- Closes one end of the suction duct under a drone's spray tank, and holds the drain screw.
- Datum: the duct's end face, z = 0, outward positive; y is up.
- Duct outside, corners as (x, y): (-26, 0), (-21, -16), (0, -29), (21, -16), (26, 0). The lower three are rounded by 8 mm. The opening lies 2.2 mm inside this outline, with its upper corners rounded by 2.4 mm.
- The duct is moulded in PP with 30% glass.
- Drain screw: M12 with a 7 mm thread and a 16 mm sealing flange.
- Liquid head: under 0.04 bar. The joint must stay tight for life against pesticides.
- As little liquid as possible may remain after draining.
- 40,000 a year.

A joint that is never opened is best welded, and that asks for the duct's own material, PP-GF30. A 2 mm plate covers the whole end face. A spigot 4 mm deep enters the opening, locates the plate and carries the ultrasonic weld. The plate meets the duct flat, so with a spigot that is loose all the way nothing would be there to melt first, and the weld couldn't be trusted to be tight. Only the last 1 mm therefore has play, 0.05 mm all round, and leads in. The 3 mm next to the plate stand 0.4 mm over the opening all round, to melt into the duct's wall while a close nest holds the duct from outside. Left solid, spigot and plate would be 6 mm thick together, and would sink and spoil that fit. So the spigot is cored out from the duct's side, down to the plate, which leaves a wall of about 2 mm along its edge and round the thread. The hollow lies higher than the bottom of the drain hole and opens to the duct, so it empties too.

The drain hole sits low, centred at y = -17.5. Lower down, the duct's V shape would leave too little wall: here the spigot still has 1.5 mm beside the thread. About 3 mm of liquid stays below the thread's crests.

Outside, a boss 17 mm across gives the screw's flange a full seat. It stands 4 mm off the plate, so with plate and spigot the M12 thread has 10 mm of length for the screw's 7. The thread is tapped after moulding, which spares the mould an unscrewing core.

CAD program (FreeCAD, mm):

```python
"""Duct plug."""

import FreeCAD as App
import Part
from FreeCAD import Vector
from math import atan2, copysign, cos, radians, tan

DRAIN_Z = -17.5
DUCT = [(-26, 0), (-21, -16, 8), (0, -29, 8), (21, -16, 8), (26, 0)]
DUCT_R = 4.6  # the upper corners, before the wall is taken off
# The spigot's hollow, which leaves a wall of about 2 along its edge and round the thread
SPIGOT_CORE = [(-20.5, -4, 1), (-17.6, -13.4, 4), (-8, -19.3, 1), (-8, -9.5, 7), (8, -9.5, 7), (8, -19.3, 1), (17.6, -13.4, 4), (20.5, -4, 1)]
Z = Vector(0, 0, 1)
DOWN = Vector(0, 0, -1)


def corners(points, z, r=0, inset=0):
    """Start, middle, end and radius of each rounded corner of a polygon that is moved in by inset."""
    flat, found = [Vector(p[0], p[1], z) for p in points], []
    for k, p in enumerate(flat):
        a = (p - flat[k - 1]).normalize()
        b = (flat[(k + 1) % len(flat)] - p).normalize()
        turn = atan2(a.cross(b).z, a.dot(b))
        radius = points[k][2] if len(points[k]) > 2 else r
        radius = max(radius - inset * copysign(1, turn), 0.3) if radius else 0
        p = p + Z.cross(a + b) * (inset / (1 + a.dot(b)))
        run = radius * tan(abs(turn) / 2)
        middle = p + (b - a).normalize() * (radius / cos(turn / 2) - radius)
        found.append((p - a * run, middle, p + b * run, radius))
    return found


def outline(points, z, r=0, inset=0):
    """A polygon with corners of radius r; a third number on a point is that corner's own radius."""
    found, edges = corners(points, z, r, inset), []
    for (start, middle, end, radius), following in zip(found, found[1:] + found[:1]):
        if radius:
            edges.append(Part.Arc(start, middle, end).toShape())
        edges.append(Part.LineSegment(end, following[0]).toShape())
    return Part.Wire(edges)


def pad(points, z0, z1, r=0, draft=0, inset=0):
    """An outline extruded from z0 to z1, narrowing by the draft on its way."""
    base = outline(points, z0, r, inset)
    if draft:
        end = outline(points, z1, r, inset + abs(z1 - z0) * tan(radians(draft)))
        return Part.makeLoft([base, end], True, True)
    return Part.Face(base).extrude(Vector(0, 0, z1 - z0))


def cone(point, along, d, length, draft):
    """A round boss or core that narrows by the draft from point on."""
    return Part.makeCone(d / 2, d / 2 - length * tan(radians(draft)), length, point, along)


def duct_plug_moulding():
    plug = pad(DUCT, 0, 2)
    plug = plug.fuse(pad(DUCT, 0, -3, DUCT_R, 0.6, inset=1.8))  # 0.4 over the opening, to melt in the weld
    plug = plug.fuse(pad(DUCT, -3, -4, DUCT_R, 3, inset=2.25))  # leads in
    plug = plug.cut(pad(SPIGOT_CORE, -4, 0, 0, 1))
    plug = plug.fuse(cone(Vector(0, DRAIN_Z, 2), Z, 17, 4, 1))
    plug = plug.cut(cone(Vector(0, DRAIN_Z, 6), DOWN, 9.8, 10, 1))
    return plug.removeSplitter()


# empties tank and duct, down to about 3 mm above the duct's floor
drain_hole = Part.makeCylinder(12 / 2, 12, Vector(0, DRAIN_Z, 6), DOWN)

result = duct_plug_moulding().cut(drain_hole).removeSplitter()
Part.show(result)
```
